A quadcopter's arm folds about an upright pivot between two plates. This part is the lower half of the clamp at the arm's root. Origin where pivot and arm axes cross; x runs out along the arm.

- It grips a 16 mm tube whose inner end is at x = −7.
- A 4 mm steel sleeve on the pivot axis must sit tight in it.
- The lower plate's face is at z = −12.5. The part rubs on it as the arm folds, and a nut sets the drag.
- The upper half ends at z = 0.3. Its four 2.2 mm tapping screws, at x = 6.5 and 25, y = ±15, reach down to z = −5.5. Its ears have stop pads at y = ±17.3, reaching down to z = 0.08.
- Thrust bends the root with 3.1 N·m.
- A catch begins at x = 36.
- 16,000 a year; light; outdoors.

The clamp has to be stiff, hold thread-forming screws and slide on a plate. Glass-filled nylon does all three, and the volume pays for a mould that parts at the split face.

A shell 1.6 mm thick wraps the tube from x = −7 to 29. It stops 0.3 mm below the tube's axis, so the screws draw the halves onto the tube. Small heels at the ear tips then meet the upper half's pads after 0.16 mm, which keeps the ears from being bent further. The ears are 3.7 mm thick, with a gusset to the shell.

A 9 mm hub runs down to the plate and is the friction face. Its 3.96 mm hole holds the sleeve by 0.02 mm a side. The screws bite in 1.8 mm pilots inside 6 mm bosses. Below z = −7, beyond the screw tips, the bosses are cored to 3.4 mm to avoid thick sections. They end 0.5 mm above the plate.

The part in build123d (millimetres):

```python
"""Root base."""

import math
from build123d import *

DRAFT = 0.75  # degrees, on the mouldings
SLEEVE_GRIP = 0.02
SPLIT = 0.3  # half the gap between the clamp's halves before the screws are tightened
LEAD_IN = 0.3
PLATE_GAP = 25
TUBE_D = 16
TUBE_BACK = 7
SLEEVE_D = 4
ROOT_END, ROOT_HALF, ROOT_EDGE_R = 29, 9.6, 8.8
ROOT_HUB_D, ROOT_BOSS_Z = 9, 12
ROOT_SCREWS = [(x, y) for x in (6.5, 25) for y in (-15, 15)]
ROOT_BOSS_D, ROOT_PILOT, ROOT_PILOT_Z, ROOT_CORE_D = 6, 1.8, 7, 3.4
ROOT_EAR_W, ROOT_EAR_Z, ROOT_GUSSET = 7, 4, [(3, 25), (2.8, 11)]
ROOT_HEEL, ROOT_HEEL_Y, ROOT_HEEL_H = (3.4, 1.2), 17.3, 0.22  # at their tips the ears seat on each other once the tube is gripped


def root_half(way):
    """Half a root block with its four ears, on the upper (1) or lower (-1) side of the tube. The hub's face is the friction face."""
    face = Plane((0, 0, way * SPLIT), x_dir=(1, 0, 0), z_dir=(0, 0, way))
    with BuildPart() as half:
        with BuildSketch(face):
            with Locations(((ROOT_END - TUBE_BACK) / 2, 0)):
                Rectangle(ROOT_END + TUBE_BACK, 2 * ROOT_HALF)
        extrude(amount=ROOT_HALF - SPLIT, taper=DRAFT)
        fillet(half.edges().filter_by(Axis.X).group_by(Axis.Z)[-1 if way > 0 else 0], ROOT_EDGE_R)
        with BuildSketch(face):
            Circle(ROOT_HUB_D / 2)
        extrude(amount=PLATE_GAP / 2 - SPLIT, taper=DRAFT)
        with BuildSketch(face):
            with Locations([(x, 0) for x, y in ROOT_SCREWS[::2]]):
                SlotCenterToCenter(2 * ROOT_SCREWS[1][1], ROOT_EAR_W, rotation=90)
        extrude(amount=ROOT_EAR_Z - SPLIT, taper=DRAFT)
        with BuildSketch(face), Locations([(x, math.copysign(ROOT_HEEL_Y, y)) for x, y in ROOT_SCREWS]):
            RectangleRounded(*ROOT_HEEL, 0.5)
        extrude(amount=-ROOT_HEEL_H)
        for x, y in ROOT_SCREWS[::2]:  # a gusset ties each ear to the shell
            for (width, length), z in zip(ROOT_GUSSET, (ROOT_EAR_Z, ROOT_HALF - 0.6)):
                with BuildSketch(face.offset(z - SPLIT)), Locations((x, 0)):
                    Rectangle(width, length)
            loft()
        Cylinder(TUBE_D / 2, 4 * ROOT_END, rotation=(0, 90, 0), mode=Mode.SUBTRACT)
        with Locations(face.offset(PLATE_GAP / 2 - SPLIT)):
            CounterSinkHole(SLEEVE_D / 2 - SLEEVE_GRIP, SLEEVE_D / 2 + LEAD_IN, counter_sink_angle=90)
    return half.part


half = root_half(-1)
face = Plane((0, 0, -SPLIT), x_dir=(1, 0, 0), z_dir=(0, 0, -1))
with BuildPart() as base:
    add(half)
    with BuildSketch(face), Locations(ROOT_SCREWS):
        Circle(ROOT_BOSS_D / 2)
    extrude(amount=ROOT_BOSS_Z - SPLIT, taper=DRAFT)
    with Locations(ROOT_SCREWS):
        Hole(ROOT_PILOT / 2)
    with BuildSketch(Plane.XY.offset(-ROOT_BOSS_Z)), Locations(ROOT_SCREWS):
        Circle(ROOT_CORE_D / 2)
    extrude(amount=ROOT_BOSS_Z - ROOT_PILOT_Z, taper=DRAFT, mode=Mode.SUBTRACT)

result = base.part
```
